This plate closes a soap-filled copolyester handle, holds its outlet valve and carries a slide-on sponge head.

Datum: outlet axis, z = 0 at the sponge's back, x towards the heel.

- Handle: spigot 65.2 × 39.2 mm, centred at x = 7, end face at z = 8.55, 1.3 long; outline 68 × 41 at x = 7.5.
- Valve: flange 10.5 × 1.5 mm, to be squeezed by a fifth; 7 mm cup reaching 2.5 below it. Clamp ring 12.3 × 1.8, copolyester.
- Head, slid on towards +x: floor top z = 2.4; channel 23 wide from x = −18 to 30, behind which the floor lies open to both sides; four hooks, z = 4.5 to 6.5, 19.4 apart, 10 long at x = −8 and 11; soap rim 10.5 at z = 4.6; sprung tongue, 14 wide, with a window, x = 36.6 to 40.4, 7.2 wide, and across its end a tab up to z = 3.2, which leads as the head slides on.

Loads: 30 N on the sponge up to x = −57, 50 N pulling towards −x, 20 kPa. 70 °C. 500,000 yearly.

Copolyester again, so that the joint to the handle can be an ultrasonic weld: a 0.35 mm ridge runs round the floor, and a rim takes the spigot and stops the weld.

Below, two rails 48 mm long carry lips of 1.8 mm under the hooks, with 0.2 mm of play and lead-ins. Pressing loads go into the broad foot instead, but it ends at x = −32: 30 N at the sponge's tip, 25 mm further out, also pulls the rear hooks down on the lips, 43 mm behind that edge, with 30 × 25 / 43 = 17 N. That is 9 N a lip, which bends it with at most 9 × 1.8 / 4.8 = 3 MPa. A ramped tooth reaches 1.15 mm into the tongue's window. At 50 N its root bends with 50 × 4.7 / 22 = 11 MPa, far below yield.

The valve lies in a stepped pocket. The ring lands on the step once the flange is pressed from 1.5 to 1.2 mm, so force can't crush it. An upright lip, 0.9 mm thick, is swaged over the ring afterwards. It stands above the floor and holds back a little soap.

Side cores form the grooves over the rails' lips. Two walls close the gap behind the channel, one each side of the tongue.

The part in FreeCAD (millimetres):

```python
"""Nose plate."""

import FreeCAD as App
import Part
from FreeCAD import Vector
from math import radians, tan

PLAY, DRAFT, ROOT_R = 0.2, 1, 0.7
RIDGE_H, RIDGE_TIP, PILOT = 0.35, 0.2, 0.1  # ultrasonic welds: the ridge that melts, and the play of what locates the halves
MOUTH_W = 20.5
MOUTH_H = 17
CARRIER_H, FLOOR_T, WALL = 6.5, 2.4, 2
STOP_X, GUIDE_END = -18, 30  # ends of the slide, the front one
RAIL_Y, RAIL_T, LIP, HOOKS_X, HOOK_L = 7.5, 2, 1.8, (-8, 11), 10
TAB_END = 47
TAB_H = 3.2
LEAD_H = 0.9
CATCH_X, CATCH_L, CATCH_W, LATCH, SPOUT_Z = 40, 4.4, 6.6, 1.15, 4.6
FOOT_X, FOOT, PLATE_T, MOUTH_AT = 4.8, (36.8, 21.5), 2.05, 7.5
SPIGOT_X, SPIGOT, SPIGOT_H = 7, (32.6, 19.6), 1.3
RIDGE_X, RIDGE = 5.3, (29.2, 18.3)
VALVE_D = 10.5
VALVE_CUP_D = 7
VALVE_Z, FLANGE_T, SQUEEZE = 7.5, 1.5, 0.3
VALVE_RING_D, VALVE_RING_H, BOSS_D = 12.3, 1.8, 16
SWAGE_T, SWAGE_H, SWAGE_LAP = 0.9, 1.4, 0.8  # lip that is swaged over the valve's ring
PLATE_Z = CARRIER_H + PLATE_T
VALVE_RING_Z = VALVE_Z + FLANGE_T - SQUEEZE
CATCH_Z = FLOOR_T - LATCH
CHANNEL_Y = RAIL_Y + RAIL_T + LIP + PLAY
HOOK_Z = CARRIER_H - WALL


def prism(points, direction):
    """A solid swept from a flat polygon."""
    return Part.Face(Part.makePolygon(points + points[:1])).extrude(direction)


def mirrored_pair(shape):
    """A shape and its mirror image on the other side of the part."""
    return shape.fuse(shape.mirror(Vector(0, 0, 0), Vector(0, 1, 0)))


def drafted_pair(x, y, length, width, height):
    """Two blocks that hang down from CARRIER_H, centred on x and on y and -y, with draft on their four sides."""
    inset = height * tan(radians(DRAFT))
    blocks = []
    for side in (1, -1):
        block = Part.makeWedge(
            -length / 2, 0, -width / 2, -width / 2 + inset, -length / 2 + inset,
            length / 2, height, width / 2, width / 2 - inset, length / 2 - inset,
        )
        block.Placement = App.Placement(Vector(x, side * y, CARRIER_H), App.Rotation(Vector(1, 0, 0), -90))
        blocks.append(block)
    return blocks[0].fuse(blocks[1])


def oval_loft(*sections, ruled=False):
    """A solid through level ovals, each given as x, z and its half axes."""
    wires = [
        Part.Wire(Part.Ellipse(Vector(x, 0, z), half_axes[0], half_axes[1]).toShape())
        for x, z, half_axes in sections
    ]
    return Part.makeLoft(wires, True, ruled)


def weld_ridge(x, z, half_axes):
    """An oval energy director, drawn as moulded: the horn melts it flat, and the seam closes on its stop"""
    outer, inner = (
        oval_loft(*(
            (x, z + dz, [h + side * half for h in half_axes])
            for dz, half in ((0, RIDGE_TIP / 2 + RIDGE_H), (RIDGE_H, RIDGE_TIP / 2))
        ))
        for side in (1, -1)
    )
    return outer.cut(inner)


def nose_heel():
    """Two walls that close the gap behind the head's channel, one on each side of the tongue."""
    outer, inner = (
        oval_loft(*(
            (FOOT_X, z, [h - inset - side * (CARRIER_H - z) * tan(radians(DRAFT)) for h in FOOT])
            for z in (FLOOR_T + PLAY, CARRIER_H)
        ))
        for inset, side in ((PLAY, 1), (WALL, -1))
    )
    blocks = drafted_pair(GUIDE_END + 1 + MOUTH_W / 2, RAIL_Y + MOUTH_W / 2, MOUTH_W, MOUTH_W, CARRIER_H)
    return outer.cut(inner).common(blocks)


swaged = True

rail_x, rail_l, top = (STOP_X + GUIDE_END) / 2, GUIDE_END - STOP_X, VALVE_RING_Z + VALVE_RING_H
lip_z, rim_z, pocket = HOOK_Z - PLAY, PLATE_Z + SPIGOT_H, VALVE_RING_D / 2 + PILOT

# the rails' lips, with a lead-in from the side and from above
lip_y, lip_w, lip_l = RAIL_Y + RAIL_T / 2, RAIL_T / 2 + LIP, rail_l - 1
plate = mirrored_pair(prism(
    [
        Vector(rail_x + x, y, FLOOR_T + PLAY)
        for x, y in (
            (-lip_l / 2, lip_y),
            (lip_l / 2, lip_y),
            (lip_l / 2 - lip_w / tan(radians(80)), lip_y + lip_w),
            (-lip_l / 2 + lip_w / tan(radians(35)), lip_y + lip_w),
        )
    ],
    Vector(0, 0, lip_z - FLOOR_T - PLAY),
))
lead_in = prism(
    [
        Vector(STOP_X, -CHANNEL_Y, lip_z),
        Vector(STOP_X, -CHANNEL_Y, lip_z - 1.5 * LEAD_H),
        Vector(HOOKS_X[0] - HOOK_L / 2, -CHANNEL_Y, lip_z),
    ],
    Vector(0, 2 * CHANNEL_Y, 0),
)
plate = plate.cut(lead_in)

# rails
rails = drafted_pair(rail_x, RAIL_Y + RAIL_T / 2, rail_l, RAIL_T, CARRIER_H - FLOOR_T - PLAY)
plate = plate.fuse(rails)

# foot, with a shoulder up to the body's mouth
foot = oval_loft(
    (FOOT_X, CARRIER_H, FOOT),
    (FOOT_X, CARRIER_H + 1.2, FOOT),
    (MOUTH_AT - 0.8, rim_z, (2 * MOUTH_H + 0.5, MOUTH_W + 0.3)),
    ruled=True,
)
# its rim takes the body's spigot all round, and stops the weld
spigot = oval_loft(*(
    (SPIGOT_X, z, [h + play for h in SPIGOT])
    for z, play in ((PLATE_Z, PILOT / 2), (rim_z, 2 * PILOT))
))
plate = plate.fuse(foot).cut(spigot)
plate = plate.fuse(weld_ridge(RIDGE_X, PLATE_Z, RIDGE)).fuse(nose_heel())

# latch tooth with its ramp
tooth = prism(
    [
        Vector(x, -CATCH_W / 2, z)
        for x, z in (
            (CATCH_X + 0.08, CARRIER_H),
            (CATCH_X - CATCH_L - 0.8, CARRIER_H),
            (CATCH_X - CATCH_L - 0.6, TAB_H + 0.6),
            (CATCH_X - 0.8, CATCH_Z),
            (CATCH_X, CATCH_Z),
        )
    ],
    Vector(0, CATCH_W, 0),
)
# its sides' draft, and a groove that cores it out
sides = mirrored_pair(prism(
    [
        Vector(GUIDE_END, CATCH_W / 2, CARRIER_H),
        Vector(GUIDE_END, CATCH_W / 2 - 0.1, CATCH_Z),
        Vector(GUIDE_END, CATCH_W / 2, CATCH_Z),
    ],
    Vector(TAB_END, 0, 0),
))
groove_top = WALL / 2 - CARRIER_H * tan(radians(DRAFT))
groove = prism(
    [
        Vector(GUIDE_END, -WALL / 2, 0),
        Vector(GUIDE_END, WALL / 2, 0),
        Vector(GUIDE_END, groove_top, CARRIER_H),
        Vector(GUIDE_END, -groove_top, CARRIER_H),
    ],
    Vector(TAB_END, 0, 0),
)
plate = plate.fuse(tooth.cut(sides).cut(groove))

# valve boss and spout
boss_profile = Part.makePolygon([
    Vector(0, 0, SPOUT_Z),
    Vector(VALVE_D / 2, 0, SPOUT_Z),
    Vector(RAIL_Y - 0.3, 0, CARRIER_H),
    Vector(BOSS_D / 2, 0, PLATE_Z - 1),
    Vector(BOSS_D / 2 - 0.2, 0, top),
    Vector(0, 0, top),
    Vector(0, 0, SPOUT_Z),
])
boss = Part.Face(boss_profile).revolve(Vector(0, 0, 0), Vector(0, 0, 1), 360)
plate = plate.fuse(boss)

# outlet, valve pocket, and the step that limits the ring's squeeze
for d, floor in ((VALVE_CUP_D + 0.5, SPOUT_Z), (VALVE_D + 2 * PLAY, VALVE_Z), (2 * pocket, VALVE_RING_Z)):
    depth = top - floor
    plate = plate.cut(
        Part.makeCone(d / 2, d / 2 + depth * tan(radians(DRAFT)), depth, Vector(0, 0, floor))
    )
plate = plate.removeSplitter()

# root of the boss on the plate's floor
root = [
    e for e in plate.Edges
    if isinstance(e.Curve, Part.Circle) and abs(e.Curve.Center.z - PLATE_Z) < 0.01
]
plate = plate.makeFillet(ROOT_R, root)

# moulded upright, then swaged over the ring
lip_outer, lip_inner = pocket + PILOT + SWAGE_T, pocket + PILOT
stock = (lip_outer**2 - lip_inner**2) * SWAGE_H
if swaged:
    lip_inner = VALVE_RING_D / 2 - SWAGE_LAP
lip_h = stock / (lip_outer**2 - lip_inner**2)
lip = Part.makeCylinder(lip_outer, lip_h, Vector(0, 0, top)).cut(
    Part.makeCylinder(lip_inner, lip_h, Vector(0, 0, top))
)

result = plate.fuse(lip).removeSplitter()
Part.show(result)
```
